The lift of a one-tonne pallet robot is driven by a crankshaft that lies across the frame. This part holds the bearing at the shaft's left end. Sizes are from the shaft's axis and, outward, from the shoulder that the bearing sits against.

- Bearing: self-aligning roller bearing, 30 x 62 x 16 mm. It goes in from the inner side.
- Crank: turns from 22 mm outward.
- Base plate: flat steel, 70 mm below the axis.
- Tie plate: steel, 70 mm above the axis, from 48 mm in front to 51 mm behind.
- A motor lies across the frame, 50 mm behind the axis.
- Load: 8 kN toward the rear at mid-stroke, many times an hour.
- The shaft's other end has its own support, and the two bores must line up when rebuilt.

300 a year.

The axis lies midway between two steel plates, so the support is an upright plate held at both ends. Each end then takes 4 kN, where a foot alone would also have to take the bending.

Aluminium 6061-T6, 20 mm thick, leaves 2 mm to the turning crank. The outline is laser cut; then foot and head are faced and the bearing's seat bored. The seat is 16 mm deep from the inner side, which leaves a 4 mm lip with a 54 mm hole to stop the outer ring. The load presses 8,000 / (62 x 16) = 8 MPa on the seat.

Two 8 mm dowel holes in the foot fix the bore's place for a rebuild. With 4 kN on two dowels the shear is 40 MPa. Four M6 threads hold the foot and three M8 the head.

The foot is 116 mm long and the head 86. The rear edge stands 46 mm behind the axis, 4 mm short of the motor.

The part in CadQuery (millimetres):

```python
"""Crank cheek. The shaft's axis is at CRANK_AT, not at the origin; x runs to the rear, y up, and z outward from the bearing's shoulder."""

import cadquery as cq

PITCH = {3: 0.5, 4: 0.7, 5: 0.8, 6: 1, 8: 1.25, 10: 1.5, 12: 1.75, 16: 1.5}
TIGHT = 0.02  # overlap of a bearing and its seat
GROUND, BASE_T = 25, 5
FLOOR = GROUND + BASE_T
TIE_PLATE_Z = 170
TIE_PLATE_SCREWS = (366, 398, 430)
CRANK_AT = (395, 100)
CHEEK_T = 20
CHEEK_Y = (325, 441)
CHEEK_SCREWS = (335, 365, 401, 431)
CHEEK_DOWELS = (350, 416)
CRANK_BEARING = (30, 62, 16)  # 20206
UP, DOWN = 1, -1


def drill(body, points, height, way, d, depth):
    """Blind holes in an edge of the plate, at mid-thickness."""
    tools = (
        cq.Workplane("XZ", origin=(0, height, CHEEK_T / 2))
        .pushPoints([(x, 0) for x in points])
        .circle(d / 2)
        .extrude(-way * depth)
    )
    return body.cut(tools)


def tap(body, points, height, way, d, depth):
    """Blind threads, with three pitches of core hole under them."""
    body = drill(body, points, height, way, d, depth)
    return drill(body, points, height, way, round(d - PITCH[d], 1), depth + 3 * PITCH[d])


front, rear = CHEEK_Y
plate = (
    cq.Workplane("XY")
    .polyline([(front, FLOOR), (rear, FLOOR), (rear, TIE_PLATE_Z), (front + 30, TIE_PLATE_Z), (front, FLOOR + 34)])
    .close()
    .moveTo(*CRANK_AT)
    .circle((CRANK_BEARING[1] - 8) / 2)
    .extrude(CHEEK_T)
)
seat = cq.Workplane("XY").moveTo(*CRANK_AT).circle((CRANK_BEARING[1] - TIGHT) / 2).extrude(CRANK_BEARING[2])
plate = plate.cut(seat)
plate = tap(plate, CHEEK_SCREWS, FLOOR, UP, 6, 17)
plate = tap(plate, TIE_PLATE_SCREWS, TIE_PLATE_Z, DOWN, 8, 19)
plate = drill(plate, CHEEK_DOWELS, FLOOR, UP, 8, 13)

result = plate
```
